- Frame that tilts a robot's tool flange ±130° round the wrist.
- Datum: where the axes cross; y along the tilt axis, x toward the tool.
- Tilt reducer's output: face at y = 92, twelve M6 on a 68 mm circle, centre hole 30 mm.
- Opposite support: floating ball bearing, 65 mm outside, y = −47 to −40.
- Tool reducer: face at x = 115, spigot 70 mm, sixteen M4 on an 81 mm circle.
- Its drive: a belt on the outer side of that bearing, between shafts at x = 0 and 75; the second sits in a 30 mm cartridge and drives mitre gears in oil.
- The wrist between the two supports: radius up to 60, y = −33 to 91.
- The forearm behind it, along −x at zero tilt: radius 31 to 32 as far as x = −118, growing to 58 at x = −160. The frame clears it at ±130° too.
- Belt idler: one M5 at x = 39.5, z = 17.2. Zero pins: two 4 mm holes on the −z side, for the tilt axis and the tool's.
- Tool 20 kg; peak moment 220 N m.
- 40 a year.

Two cheeks, a gear head and a belt case have to hold their bores in line, so they are one piece. A356 keeps it light at the arm's far end, and at 40 a year a sand casting in a core pack fits the shape.

An arch joins the plain cheek to the head. Just beyond the cheek its section is about 84×15 mm: 220,000/(84×15²/6) ≈ 70 MPa, even if the far bearing helps nothing. The casting is treated to T6, and then yields at about 165 MPa.

The plain cheek is 11 mm thick under its screw heads. Outside radius 47 its inner face steps back to y = 94.5, so it clears the wrist by 3.5 mm. The bearing's cheek begins at y = −35, 2 mm off the wrist.

That cheek widens into a case with a 16 mm deep belt pocket and a rim for a cover. The head has two oil ports.

The cartridge's bore ends in the gears' oil bath, and the corner of its floor is left as a 4 mm chamfer. A sharp corner (x = 60, y = −7) would leave only about 2 mm to the arch's inner face, and a sand casting can be 1 mm out. The chamfer makes the wall about 4 mm, and still clears the gear by about 1.6 mm.

All seats are milled, from four sides; the rest is painted.

The part in CadQuery (millimetres):

```python
"""Swing frame."""

import math
import cadquery as cq

LEAD_IN = 0.6
SEAL_LEAD = (0.9, 0.9 / math.tan(math.radians(30)))  # width and depth
OVER = 0.5  # how far a cutter reaches past a face
X, Y, Z = cq.Vector(1, 0, 0), cq.Vector(0, 1, 0), cq.Vector(0, 0, 1)
M4_PITCH, M6_CLEARANCE = 0.7, 6.6
OIL_PLUG = (8, 1)  # DIN 906: thread, pitch

# The tilt reducer (R5) and the flange reducer (R6). Screw circles: count, diameter
R5_OUT, R5_SHAFT, R5_OUT_RING = 41, 30, (12, 68)
R6_D, R6_SPIGOT, R6_CASE_RING = 90, (70, 6), (16, 81)
TILT_SEAT = (65 + 0.02, 7 + 1)  # the outer ring of a floating bearing slides, and has room to

IDLER_THROW = 2
BARREL_Y, CARTRIDGE_PILOT, CARTRIDGE_RING = (-33, 51), 30, (39, 4, 45)
HEAD_X, CROSS_X = 115, 75
CHEEK_Y, CHEEK_R = (BARREL_Y[1] + R5_OUT, 110), 59
CASE_Y = (BARREL_Y[0] - 2, -63)
CASE_FLOOR = -47
RIM_T = 7
CHEEK_RELIEF = 2.5
CASE_PLAN, RIM_PLAN, POCKET_PLAN = (41, 36, 82), (50, 43, 82), (35, 32, 76)  # radius at the tilt axis, radius at the head, their distance
ARCH = [(24, 109, 24, 96, 52, 7, 4), (42, 109, 41, 96, 46, 7, 4), (62, 109, 59, 94.5, 42, 8, 4), (89, 100, 76, 85, 39, 10, 5), (104, 75, 85, 66, 39, 12, 6),
        (112, 45, 83, 42, 40, 14, 14), (113, 5, 64, 5, 41, 10, 38), (112, -24, 49, -24, 38, 15, 37), (112, -38, 43, -38, 33, 22, 32)]
CHEEK_FLOOR = 103
COVER_SPOTS = [(x, s * z) for x, z in ((-31, 31), (38, 40), (104, 29)) for s in (-1, 1)]
IDLER_AT = (CROSS_X / 2, 17.2)  # for a belt of 255 mm


def polar(r, degrees):
    return r * math.cos(math.radians(degrees)), r * math.sin(math.radians(degrees))


def two_circles(plane, r0, r1, apart):
    """A wire drawn taut round a circle at the origin and another along x."""
    lean = math.degrees(math.acos((r0 - r1) / apart))
    (ax, ay), (bx, by) = polar(r0, lean), polar(r1, lean)
    return (
        plane.moveTo(ax, ay)
        .threePointArc((-r0, 0), (ax, -ay))
        .lineTo(apart + bx, -by)
        .threePointArc((apart + r1, 0), (apart + bx, by))
        .close()
    )


def turned(profile, way, at=(0, 0, 0)):
    """Revolves corners (radius, height) or rounded corners (radius, height, rounding) about an axis."""
    sketch = cq.Sketch().polygon([p[:2] for p in profile + profile[:1]])
    for p in profile:
        if len(p) > 2:
            corner = cq.selectors.NearestToPointSelector((p[0], p[1], 0))
            sketch = sketch.reset().vertices(corner).fillet(p[2]).reset()
    x = Y if abs(way.x) > 0.9 else X
    section = cq.Workplane(cq.Plane(at, x, x.cross(way)))
    return section.placeSketch(sketch).revolve(360, (0, 0, 0), (0, 1, 0))


def tapped(spots, size, depth, pitch):
    """Blind threads below the points of a workplane, with their deeper core holes."""
    thread = spots.circle(size / 2).extrude(-depth)
    core = spots.circle((size - pitch) / 2).extrude(-depth - 3 * pitch)
    return thread.union(core)


def zero_hole(at, way):
    return turned([(0, OVER), (2 + LEAD_IN, OVER), (2 + LEAD_IN, 0), (2, -LEAD_IN), (2, -5), (0, -6.2)], way, at)


def arch_section(x0, y0, x1, y1, half, outer, inner):
    """A rectangle whose corners are cubic curves, which loft smoothly."""
    across = cq.Vector(x0 - x1, y0 - y1, 0)
    at = [cq.Vector(u, v, 0) for u, v in ((0, -half), (across.Length, -half), (across.Length, half), (0, half))]
    edges, ends = [], []
    for k, (corner, reach) in enumerate(zip(at, (inner, outer, outer, inner))):
        back, on = (at[k - 1] - corner).normalized(), (at[(k + 1) % 4] - corner).normalized()
        start, end = corner + back * reach, corner + on * reach
        ends.append((start, end))
        edges.append(cq.Edge.makeBezier([start, corner + back * (0.45 * reach), corner + on * (0.45 * reach), end]))
    for (_, start), (end, _) in zip(ends, ends[1:] + ends[:1]):
        edges.append(cq.Edge.makeLine(start, end))
    plane = cq.Plane((x1, y1, 0), across, across.cross(Z))
    return cq.Face.makeFromWires(cq.Wire.combine(edges)[0]).moved(cq.Location(plane))


# The case and its rim
skin = (
    two_circles(cq.Workplane("XZ", origin=(0, CASE_Y[0], 0)), *CASE_PLAN)
    .extrude(CASE_Y[0] - CASE_Y[1])
    .faces(">Y").edges().fillet(3)
)
skin = skin.union(two_circles(cq.Workplane("XZ", origin=(0, CASE_Y[1] + RIM_T, 0)), *RIM_PLAN).extrude(RIM_T))
rim_face = skin.faces("|Y").sort(lambda f: f.Center().y)[1].val()
skin = skin.newObject(rim_face.innerWires()[0].Edges()).fillet(4)

for x in (-CASE_PLAN[0], CASE_PLAN[1] + CASE_PLAN[2]):  # a pad at each end of the case
    skin = skin.union(cq.Workplane("XY").box(12, 18, 14).edges("|Y").fillet(2).translate((x, -53, 0)))
for x, z in COVER_SPOTS:
    skin = skin.union(turned([(0, -16), (5, -16, 3), (5.5, -1), (0, -1)], -Y, (x, CASE_Y[1], z)))

# The arch, the cheek and the head
arch = cq.Solid.makeLoft([arch_section(*row).outerWire() for row in ARCH])
skin = skin.union(cq.Workplane(obj=arch))
skin = skin.union(turned([(0, CHEEK_Y[0]), (46, CHEEK_Y[0]), (47, CHEEK_Y[0] + CHEEK_RELIEF), (CHEEK_R, CHEEK_Y[0] + CHEEK_RELIEF, 2),
                          (CHEEK_R, CHEEK_Y[1], 8), (0, CHEEK_Y[1])], Y))
skin = skin.union(turned([(0, 84), (30, 84), (R6_D / 2, 102, 20), (R6_D / 2, HEAD_X), (0, HEAD_X)], X))

part = skin.cut(cq.Workplane("YZ", origin=(HEAD_X, 0, 0)).circle(R6_D / 2 + 1).extrude(20))
part = part.cut(two_circles(cq.Workplane("XZ", origin=(0, CASE_FLOOR, 0)), *POCKET_PLAN).extrude(CASE_FLOOR - CASE_Y[1] + 1))

# Cheek: a pin through the pilot hole into the tilt reducer (R5) centres the cheek
pilot = R5_SHAFT / 2
part = part.cut(turned([(0, CHEEK_Y[0] - OVER), (pilot, CHEEK_Y[0] - OVER), (pilot, CHEEK_FLOOR - LEAD_IN), (pilot + LEAD_IN, CHEEK_FLOOR),
                        (42, CHEEK_FLOOR), (42, CHEEK_Y[1] + OVER), (0, CHEEK_Y[1] + OVER)], Y))
part = part.cut(
    cq.Workplane("XZ", origin=(0, CHEEK_FLOOR, 0))
    .polarArray(R5_OUT_RING[1] / 2, 180 / R5_OUT_RING[0], 360, R5_OUT_RING[0])
    .circle(M6_CLEARANCE / 2)
    .extrude(CHEEK_FLOOR - CHEEK_Y[0] + OVER)
)

# Head: the seat of the flange reducer (R6), and the way behind it
seat, seat_floor = R6_SPIGOT[0] / 2, HEAD_X - R6_SPIGOT[1] - 1
part = part.cut(turned([(0, CROSS_X + 4), (16, CROSS_X + 4), (16, seat_floor), (seat, seat_floor), (seat, HEAD_X - SEAL_LEAD[1]),
                        (seat + SEAL_LEAD[0], HEAD_X), (seat + SEAL_LEAD[0], HEAD_X + OVER), (0, HEAD_X + OVER)], X))
a6_spots = cq.Workplane("YZ", origin=(HEAD_X, 0, 0)).polarArray(R6_CASE_RING[1] / 2, 0, 360, R6_CASE_RING[0])
part = part.cut(tapped(a6_spots, 4, 8.5, M4_PITCH))

# Tilt axis: the bearing's seat, and the way through the case
seat, seat_floor = TILT_SEAT[0] / 2, CASE_FLOOR + TILT_SEAT[1]
part = part.cut(turned([(0, CASE_FLOOR - OVER), (seat + LEAD_IN, CASE_FLOOR - OVER), (seat + LEAD_IN, CASE_FLOOR), (seat, CASE_FLOOR + LEAD_IN),
                        (seat, seat_floor), (30.5, seat_floor), (30.5, CASE_Y[0] + OVER), (0, CASE_Y[0] + OVER)], Y))

# Cross shaft: the recess and the cartridge's seat
seat, mouth = CARTRIDGE_PILOT / 2, BARREL_Y[0]
part = part.cut(turned([(0, CASE_FLOOR - OVER), (28, CASE_FLOOR - OVER), (28, CASE_FLOOR + 1), (25.5, CASE_FLOOR + 1), (25.5, mouth),
                        (seat + SEAL_LEAD[0], mouth), (seat, mouth + SEAL_LEAD[1]),
                        (seat, mouth + 22), (seat - 4, mouth + 26), (0, mouth + 26)],  # the bevel thickens the wall between the oil and the arch's inner face
                       Y, (CROSS_X, 0, 0)))
cross_spots = cq.Workplane("XZ", origin=(CROSS_X, BARREL_Y[0], 0)).polarArray(CARTRIDGE_RING[0] / 2, CARTRIDGE_RING[2], 360, CARTRIDGE_RING[1])
part = part.cut(tapped(cross_spots, 4, 10, M4_PITCH))

# Cover screws and the idler's screw
part = part.cut(tapped(cq.Workplane("XZ", origin=(0, CASE_Y[1], 0)).pushPoints(COVER_SPOTS), 4, 10, M4_PITCH))
part = part.cut(
    cq.Workplane("XZ", origin=(IDLER_AT[0] + IDLER_THROW, CASE_FLOOR, IDLER_AT[1]))
    .circle(2.5)
    .extrude(-(CASE_Y[0] - CASE_FLOOR + OVER))
)

# Pin holes for setting the zero of the tilt axis and of the tool's axis
part = part.cut(zero_hole((0, -43, -CASE_PLAN[0]), -Z))
part = part.cut(zero_hole((HEAD_X - 6, *polar(R6_D / 2, 259)), cq.Vector(0, *polar(1, 259))))

# Oil ports: the thread for a taper plug, and the hole that goes on through the wall
thread, core = OIL_PLUG[0] / 2, (OIL_PLUG[0] - OIL_PLUG[1]) / 2
for x, y in ((82, -16), (90, 3)):
    part = part.cut(turned([(0, OVER), (thread, OVER), (thread, -12), (core, -12), (core, -32 - OVER), (0, -32 - OVER)], -Z, (x, y, -41)))

result = part
```
